- Closes the drive end of the lower roll's bearing housing in a tow crimper head, and holds a preloaded ball bearing pair endwise.
- Datum: outer face of the housing, on the shaft axis; outward is positive.
- Housing: bore 72 mm, flange 130 mm. M6 threads on a 110 mm circle at 60, 180 and 300 degrees from the upward direction.
- Bearing outer ring, with its shim: face at -5 mm.
- Drive hub: 42 mm running diameter, stepping up to 50 mm at +21 mm; 530 rpm.
- Bought parts to house: lip seal 42 x 55 x 7 and O-ring 69 x 1.5.
- The upper roll's cover is 120 mm above, axis to axis, has a flat 57 mm below its own axis, and comes 0.8 mm nearer after regrinding.
- Grease is pumped through weekly; spent grease must leave downward, not past the seal.
- Hosed down. 40 a year.

Nearly everything here is round about the shaft, so the cover is turned from C45 bar, with the flat and holes milled after, and nickel plated.

A 71.9 mm spigot reaches 5 mm into the housing and presses on the shim, which clamps the outer rings. The O-ring sits in a groove on it, 69.6 mm at the root, and is squeezed from 1.5 to 1.2 mm.

The flange is 11 mm thick, so the M6 heads sink in and leave 4.5 mm under them. A cone rises 8 mm further and gives the lip seal its depth. The cover ends at +19 mm, 2 mm short of the hub's step.

A full 130 mm flange would run into the upper cover. A flat 57 mm from the axis leaves 6 mm between them. Opposite the flat, a slanted 3 mm hole leads spent grease from behind the seal to the floor.

The model, in CadQuery:

```python
"""Lower drive cover.

z runs outward along the shaft from the middle of the roll; the housing's outer face lies at z = 116.5 (FLANGE_END).
+x points up, toward the upper roll.
"""

import cadquery as cq

CLEAR = {4: 4.5, 5: 5.5, 6: 6.6, 8: 9, 10: 11}  # ISO 273 medium
SINK_D = {4: 8, 5: 9, 6: 11, 8: 14.5, 10: 17.5}
SINK = {4: 4.5, 5: 5.5, 6: 6.5, 8: 8.5, 10: 11}
SHIM_RING = 0.5  # DIN 988, picked in steps of 0.05 at assembly
HALF_W = 102.5
CAP_H = 57
FLANGE_D, FLANGE_T = 130, 14
FLANGE_END = HALF_W + FLANGE_T
COVER_PCD, COVER_ANGLES = 110, (60, 180, 300)
NEEDLE_AT = 50
NEEDLE_W = 22
RING_AT = NEEDLE_AT + NEEDLE_W
RING_W = 5
BALL_AT = RING_AT + RING_W
BALL_D = 72
BALL_W = 17
COVER_T, CONE_D, CONE_TOP, CONE_H = 11, 86, 60, 8
COVER_END = FLANGE_END + COVER_T
COVER_SPIGOT = BALL_D - 0.1  # ISO 286 e8 in the bearing bore
ORING_CORD = 1.5
ORING_AT = FLANGE_END - 2.5
ORING_ROOT, ORING_GROOVE = BALL_D - 1.6 * ORING_CORD, (ORING_AT - 1, ORING_AT + 1)  # squeezes the cord by a fifth
SEAL_BORE, SEAL_D, SEAL_W = 42, 55, 7  # DIN 3760 42 x 55 x 7
HUB_AT = BALL_AT + 2 * BALL_W
HUB_END = 166.5
SPIGOT_AT = HUB_AT + SHIM_RING  # through a shim the drive cover clamps the pair's outer rings together
LEAK_D = 3
EDGE = 0.5  # chamfer on the turned corners


def nip_flat():
    """The flat that lets two flanges stand closer than their diameter."""
    return (
        cq.Workplane("XY", origin=(CAP_H, 0, 0))
        .box(FLANGE_D - CAP_H, 2 * FLANGE_D, HUB_END, centered=(False, True, False))
    )


def leak_hole():
    """A drive cover's slanted leak hole, from the cone inward and up to the space behind the seal."""
    top = COVER_END + CONE_H
    mouth = cq.Vector(-(CONE_D + CONE_TOP) / 4, 0, top)
    way = cq.Vector(-(SEAL_D / 2 - 1), 0, FLANGE_END) - mouth
    return (
        cq.Workplane(cq.Plane(origin=mouth, xDir=(0, 1, 0), normal=way))
        .circle(LEAK_D / 2)
        .extrude(top - HUB_AT)
    )


top, seal_floor = COVER_END + CONE_H, COVER_END + CONE_H - SEAL_W
profile = [
    (BALL_D / 2 - 5, SPIGOT_AT),
    (COVER_SPIGOT / 2 - EDGE, SPIGOT_AT),
    (COVER_SPIGOT / 2, SPIGOT_AT + EDGE),
    (COVER_SPIGOT / 2, FLANGE_END),
    (FLANGE_D / 2 - EDGE, FLANGE_END),
    (FLANGE_D / 2, FLANGE_END + EDGE),
    (FLANGE_D / 2, COVER_END - EDGE),
    (FLANGE_D / 2 - EDGE, COVER_END),
    (CONE_D / 2, COVER_END),
    (CONE_TOP / 2, top),
    (SEAL_D / 2 + EDGE, top),
    (SEAL_D / 2, top - EDGE),
    (SEAL_D / 2, seal_floor),
    (SEAL_BORE / 2 + 1, seal_floor),
    (SEAL_BORE / 2 + 1, FLANGE_END),
    (BALL_D / 2 - 5, FLANGE_END),
]
cover = cq.Workplane("XZ").polyline(profile).close().revolve(360, (0, 0, 0), (0, 1, 0))

oring_groove = (
    cq.Workplane("XY", origin=(0, 0, ORING_GROOVE[0]))
    .circle(BALL_D / 2)
    .circle(ORING_ROOT / 2)
    .extrude(ORING_GROOVE[1] - ORING_GROOVE[0])
)
cover = cover.cut(oring_groove).cut(nip_flat())

cover = (
    cover.copyWorkplane(cq.Workplane("XY", origin=(0, 0, COVER_END)))
    .polarArray(COVER_PCD / 2, COVER_ANGLES[0], 360, len(COVER_ANGLES))
    .cboreHole(CLEAR[6], SINK_D[6], SINK[6], COVER_T)
)

result = cover.cut(leak_hole())
```
